Across the upper frame of a care bed, at each end of its fixed seat section, lies a bar that holds the hinges of the next moving section. The frame's side rails are 25 mm wide with outer faces 445 mm either side of the middle, and the mattress lies 25 mm above their tops. The hinges sit 352 mm either side of the middle, with their axis 33 mm from the bar's centre line and level with it; the back motor makes them pull lengthwise with up to 2,800 N on one side and 1,400 N on the other, while the user's back presses each down with about 560 N. The yearly need is 4,000.

Between rail tops and mattress there is exactly 25 mm, so a 25 mm square tube fills the height and ends flush with the lying surface. It runs the full 890 mm, over both rails, and so can be welded to them across their whole width.

The hinges are close to the rails, which keeps the bending small. The more heavily loaded end passes about 2,700 N to its rail over a lever of 80 mm. On the 1,000 mm³ of a 1.5 mm wall this is 216 MPa, and the downward load adds 45 MPa, against 355 MPa for S355 steel.

The bar is sawn square from stock and has no holes: the hinge plates are welded to its side. It is powder-coated with the frame, and its open ends take standard plugs.

CAD program (FreeCAD, mm):

```python
"""Seat bar."""

import FreeCAD as App
import Part
from FreeCAD import Vector

DECK_TUBE = (25, 25, 1.5)
CORNER = 1.5  # corner radius of a tube, in walls
FRAME_Y = 445

w, h, wall = DECK_TUBE
x0 = -FRAME_Y
x1 = FRAME_Y


def rounded_bar(width, height, radius):
    """Bar from x0 to x1, centred on the X axis, with its long edges rounded."""
    bar = Part.makeBox(x1 - x0, width, height, Vector(x0, -width / 2, -height / 2))
    long_edges = [e for e in bar.Edges if e.BoundBox.XLength > (x1 - x0) / 2]
    return bar.makeFillet(radius, long_edges)


bore = rounded_bar(w - 2 * wall, h - 2 * wall, (CORNER - 1) * wall)

result = rounded_bar(w, h, CORNER * wall).cut(bore)
Part.show(result)
```
